This is the lower half of a small drone's body. From a datum on the split plane, x forward, it runs from a stern at x −120 to a nose at x 613, and meets wings at y ±180. The upper half joins it on the split plane. Two upright frames, with inner faces at y ±50, are bonded inside. A 190 × 90 mm battery, centred at x 160 with its underside at z −66, comes out downward, with finger room at both ends. The motor drive near x −5 needs its own access. It turns a pusher propeller behind the stern, whose hub starts at x −138; the motor, from x −70 aft, needs cooling air too. On the left, at y +110, an arming key with a 28 × 14 mm plug is drawn out level through the cheek, its middle at z −22.5. A 6 mm pitot tube passes down through the shell at x 404, y +90. Cover screws enter cross-frames at x −34.5 and 30, y ±28, and at x 319 on the centre line. Controllers at x 282, y ±78 need outside air, but no finger may get in. Air pressure reaches 250 Pa. Forty are needed a year, without costly tooling.

Forty a year won't pay for an injection mould, so the shell is vacuum-formed from ABS over a simple form and then routed. Split at the widest plane, it draws straight off. The scooped flanks beside the stern get 3° of draft for the same reason.

The wall is 1 mm, since the frames inside carry the main loads. The belly is flat at z −78, which leaves 11 mm inside below the battery and gives a cover a plain seat over most of its length.

Two openings, 96 mm wide, stay just inside the frames, so that these still have shell to bond to. The battery's runs from x 38 to 312, leaving 27 mm behind the pack and 57 mm ahead. A 16 mm bridge between the openings takes the cross-frame at x 30 and its screws. Air enters through slots 8 mm wide, too narrow for a finger.

The model, in build123d:

```python
"""Lower shell."""

import functools
import math
from build123d import *

STANCE = 93.1  # the datum above the ground, with the aircraft on its feet
SIDES = (1, -1)  # left, right; or upper, lower
BOND = 0.1  # glue line
SEAM = 0.08  # half of the glue line between upper and lower halves
ROOT_Y, ROOT_LE, ROOT_TE = 180, 364, -84  # y, and x of the leading and trailing edge
TIP_Y, TIP_LE, TIP_TE = 940, -188, -380
EDGE = 0.85
FOIL = {1: (2.3, 4.4, 6.0, 6.8, 6.6, 5.2, 2.7), -1: (1.9, 3.2, 3.9, 4.3, 4.3, 3.7, 2.3)}
ROW_STEP, SHELL = 30, 1
BODY_ROWS = {1: [(0, 613, -135, 35, 65, 87, 100, 98, 85, 66, 44),
                 (30, 603, -135, 32, 60, 81, 93, 91, 78, 59, 38),
                 (60, 571, -135, 30, 56, 75, 85, 81, 68, 49, 29),
                 (90, 523, -130, 28, 52, 69, 75, 69, 56, 39, 20),
                 (120, 465, -120, 24, 44, 58, 63, 57, 44, 29, 12),
                 (150, 408, -105, 17, 32, 43, 47, 43, 33, 20, 5)],
             -1: [(0, 613, -135, 25, 45, 57, 65, 79, 99, 104, 76),
                  (30, 603, -135, 23, 41, 53, 61, 74, 95, 101, 72),
                  (60, 571, -135, 21, 36, 47, 54, 64, 82, 89, 56),
                  (90, 523, -130, 17, 30, 39, 44, 49, 56, 54, 25),
                  (120, 465, -120, 14, 24, 30, 33, 35, 35, 28, 9),
                  (150, 408, -105, 11, 18, 23, 25, 25, 23, 16, 3)]}
DECK, BELLY, STERN_X = 58, 78, -120
FLATS = {1: (DECK, 3, 43), -1: (BELLY, -46, 30)}  # height of the flat, x where it starts to fall aft, height at the stern
SCOOP = [(-131, 20), (-113, 39), (-91, 65), (-70, 90), (-58, 120), (-65, 150), (-82, 180), (-91, 195)]  # the trailing edge beside the stern, clear of the pusher
DRAFT = 3
KEEL_Y = 50
HATCH_OPENINGS, OPENING_Y = [(-28, 22), (38, 312)], KEEL_Y - 2  # to the cruise drive, and to the battery with room for fingers at both ends
HATCH_BLOCK_X = (-34.5, 30)
NOSE_BLOCK_X = 319
HATCH_SCREW_Y = 28
KEY_Y = 110
KEY_TURN = 62
KEY_OPENING = (3, 23)
MAIN_PLUG = (14, 28, 24)
INLET, VENTS, VENT = (44, 8), [(-83, 0), (-95, 0)], (7, 44)  # cooling slots, too narrow for a finger
PITOT_AT = (404, 90)
PITOT_D = 6
ESC_X = 282
FLUE_Y = 78
INLETS = [(x, y + k * 14) for x, y in ((395, 0), (ESC_X, FLUE_Y + 2), (ESC_X, -FLUE_Y - 2)) for k in (-1, 0, 1)]
DOME_X = 317
OPENING_R = 98
DECK_SCREW_R = 110
CUT, KEEP = Mode.SUBTRACT, Mode.INTERSECT


def sin(degrees):
    return math.sin(math.radians(degrees))


def cos(degrees):
    return math.cos(math.radians(degrees))


def tan(degrees):
    return math.tan(math.radians(degrees))


def circle_of(radius, count, start=0):
    return [(radius * cos(start + 360 * k / count), radius * sin(start + 360 * k / count)) for k in range(count)]


def room(x0, x1, y0, y1, z0, z1):
    return Solid.make_box(abs(x1 - x0), abs(y1 - y0), abs(z1 - z0), Plane((min(x0, x1), min(y0, y1), min(z0, z1))))


def pane(x0, x1, y0, y1, radius=0):
    face = Face(Wire.make_polygon([(x0, y0), (x1, y0), (x1, y1), (x0, y1)]))
    return face.fillet_2d(radius, face.vertices()) if radius else face


def centred(size, radius):
    return pane(-size[0] / 2, size[0] / 2, -size[1] / 2, size[1] / 2, radius)


def curve(values):
    """The natural cubic spline through evenly spaced values, as a function of their index."""
    n = len(values) - 1
    bend = [0.0] * (n + 1)
    for _ in range(20):
        for i in range(1, n):
            bend[i] = (6 * (values[i - 1] - 2 * values[i] + values[i + 1]) - bend[i - 1] - bend[i + 1]) / 4

    def at(s):
        i = min(max(math.floor(s), 0), n - 1)
        b, a = s - i, i + 1 - s
        return a * values[i] + b * values[i + 1] + ((a ** 3 - a) * bend[i] + (b ** 3 - b) * bend[i + 1]) / 6
    return at


def wing_row(y, side):
    out = (y - ROOT_Y) / (TIP_Y - ROOT_Y)
    le, te = ROOT_LE + out * (TIP_LE - ROOT_LE), ROOT_TE + out * (TIP_TE - ROOT_TE)
    return le, te, *(EDGE + h * (le - te) / 100 for h in FOIL[side]), EDGE


@functools.cache
def body_columns(side):
    half = [row[1:] for row in BODY_ROWS[side]] + [wing_row(ROOT_Y, side)]
    return [curve(column) for column in zip(*half[:0:-1], *half)]


def body_row(y, side):
    return tuple(column((y + ROOT_Y) / ROW_STEP) for column in body_columns(side))


@functools.cache
def profile(row, y, side):
    le, te, *heights = row(y, side)
    height = curve([0, *heights])
    return lambda t: Vector(le - (le - te) * t * t, y, height(8 * t))


def normal(row, y, side, t):
    across = profile(row, y + 0.1, side)(t) - profile(row, y - 0.1, side)(t)
    return across.cross(profile(row, y, side)(t + 1e-4) - profile(row, y, side)(t - 1e-4)).normalized()


def spot(row, y, side, t, wall=0):
    """The point at t * t of the chord, on the surface or that far inside it."""
    n = normal(row, y, side, t)
    p = profile(row, y, side)(t) - Vector(n.X, 0, n.Z) * (wall / (n.X ** 2 + n.Z ** 2))
    return Vector(p.X + (wall if t == 1 else 0), y, side * p.Z if t else 0)


def spline(points):
    return Edge.make_spline(points, parameters=list(range(len(points))))


def closed(points, *corners):
    ends = [points[-1], *corners, points[0]]
    return Wire([spline(points), *(Edge.make_line(a, b) for a, b in zip(ends, ends[1:]))])


def half_section(row, y, side, wall, run_out=1):
    """One side's outline, carried on past the chord plane with draft."""
    points = [spot(row, y, side, k / 16, wall) for k in range(17)]
    return closed(points, Vector(points[-1].X - run_out, y, -side * 10), Vector(points[0].X + 1, y, -side * 10))


@functools.cache
def body_half(side, wall=0):
    hull = Solid.make_loft([half_section(body_row, y, side, wall) for y in range(-ROOT_Y - 10, ROOT_Y + 11, 10)])
    flat, knee, stern = FLATS[side]
    slope = (flat - stern) / (knee - STERN_X)
    knee += wall * (math.hypot(1, slope) - 1) / slope
    crest = [(knee - 200, flat - wall - 200 * slope), (knee, flat - wall), (700, flat - wall), (700, 200), (knee - 200, 200)]
    hull = hull.cut(Solid.extrude(Face(Wire.make_polygon([(x, -250, side * z) for x, z in crest])), (0, 500, 0)))
    for hand in SIDES:
        levels = []
        for z in (-15, 115):
            edge = Edge.make_spline([(x, hand * y, side * z) for x, y in SCOOP])
            points = [edge @ (k / 20) + (edge % (k / 20)).cross(Vector(0, 0, hand)) * (wall + z * tan(DRAFT)) for k in range(21)]
            levels.append(closed(points, *(Vector(-200, p.Y, p.Z) for p in (points[-1], points[0]))))
        hull = hull.cut(Solid.make_loft(levels, True))
    return hull


HATCH_HOLES = [*((x, side * HATCH_SCREW_Y) for x in HATCH_BLOCK_X for side in SIDES), (NOSE_BLOCK_X, 0)]
DECK_HOLES = circle_of(DECK_SCREW_R, 6, 30)
CHEEK_FRAME = Location((body_row(KEY_Y, -1)[0], KEY_Y, 0), (0, 0, KEY_TURN))  # on the rim, x pointing out


def shell_openings(side):
    """What is routed out of a shell, as seen from above."""
    disc = lambda at, r: Pos(at) * Face(Wire.make_circle(r))
    if side > 0:
        return [*(disc((DOME_X + x, y), 1.7) for x, y in DECK_HOLES), disc((DOME_X, 0), OPENING_R)]
    return [*(disc(at, 1.7) for at in HATCH_HOLES), disc(PITOT_AT, PITOT_D / 2 + 0.1),
            *(Pos(at) * centred(size, 3) for places, size in ((INLETS, INLET), (VENTS, VENT)) for at in places),
            CHEEK_FRAME * pane(-KEY_OPENING[1], -KEY_OPENING[0], -MAIN_PLUG[1] / 2 - 1.5, MAIN_PLUG[1] / 2 + 1.5, 3.5),
            *(pane(x0, x1, -OPENING_Y, OPENING_Y, 4) for x0, x1 in HATCH_OPENINGS)]


def at(x, y, z, way=(0, 0, 1), x_way=None):
    return Plane(origin=(x, y, z + STANCE), x_dir=x_way or ((0, 1, 0) if way[0] else (1, 0, 0)), z_dir=way).location


side = -1

with BuildPart() as shell:
    add(body_half(side))
    add(room(STERN_X, 700, 2 * BOND - ROOT_Y, ROOT_Y - 2 * BOND, side * SEAM, side * 200), mode=KEEP)
    add(body_half(side, SHELL), mode=CUT)
    extrude(shell_openings(side), 100, both=True, mode=CUT)

result = shell.part
```
